A drone's rear landing leg is bolted to the belly through this part, which passes the load into a plywood cross beam.

- Datum: the beam's mid-plane and the leg's axis, at the beam's lower edge.
- The beam is 3 mm thick. A notch in its lower edge, 54.4 mm wide and 6 mm high, is centred on the leg. Above that it is cut away over 33 mm to clear the nuts.
- Two M4 pronged nuts, with 5.5 mm barrels and 13 mm flanges, sit on top at 9 mm to each side.
- A rib leaves room to 11.2 mm behind the mid-plane.
- The lower face is bonded to the thin belly skin.
- Worst landing: 300 N up together with 29 N m sideways.
- Plywood joints may bear 5 MPa.
- Quantity: 20 a year.

What decides this part is the glued joint to a beam only 3 mm thick. A plain block in the notch would touch about 50 mm² at each end. There, 29 N m / 54 mm + 150 N = 690 N would mean 14 MPa: too much.

So the plate runs on 15 mm past the notch at each end, and is forked round the beam. On a 69 mm lever, the two fork faces of 2 × 15 × 6 = 180 mm² see 570 N, or 3.2 MPa. A drop test should still confirm the joint.

It is laser-cut from plywood, like the beam, so glue and movement in damp air match. It is 84 mm long, 22 mm wide to stay inside the rib's step, and 6 mm thick to fill the notch. The fork slots are 3.2 mm wide, which leaves 0.1 mm a side for glue. Two 5.5 mm holes take the barrels of the nuts.

The part in build123d (millimetres):

```python
"""Rear hard point."""

from build123d import *

PLY = 3
HARD_POINT = (54, 22, 6)
HARD_POINT_FORK = 15  # the plate reaches this much further at each end, along both faces of the beam
MOUNT_X = 9
length = HARD_POINT[1]
beam = PLY

with BuildPart() as part:
    with BuildSketch():
        RectangleRounded(HARD_POINT[0] + (2 * HARD_POINT_FORK if beam else 0), length, 3)
        if beam:
            with GridLocations(HARD_POINT[0] + HARD_POINT_FORK, 0, 2, 1):
                Rectangle(HARD_POINT_FORK, beam + 0.2, mode=Mode.SUBTRACT)
        with GridLocations(2 * MOUNT_X, 0, 2, 1):
            Circle(2.75, mode=Mode.SUBTRACT)
    extrude(amount=HARD_POINT[2])

result = part.part
```
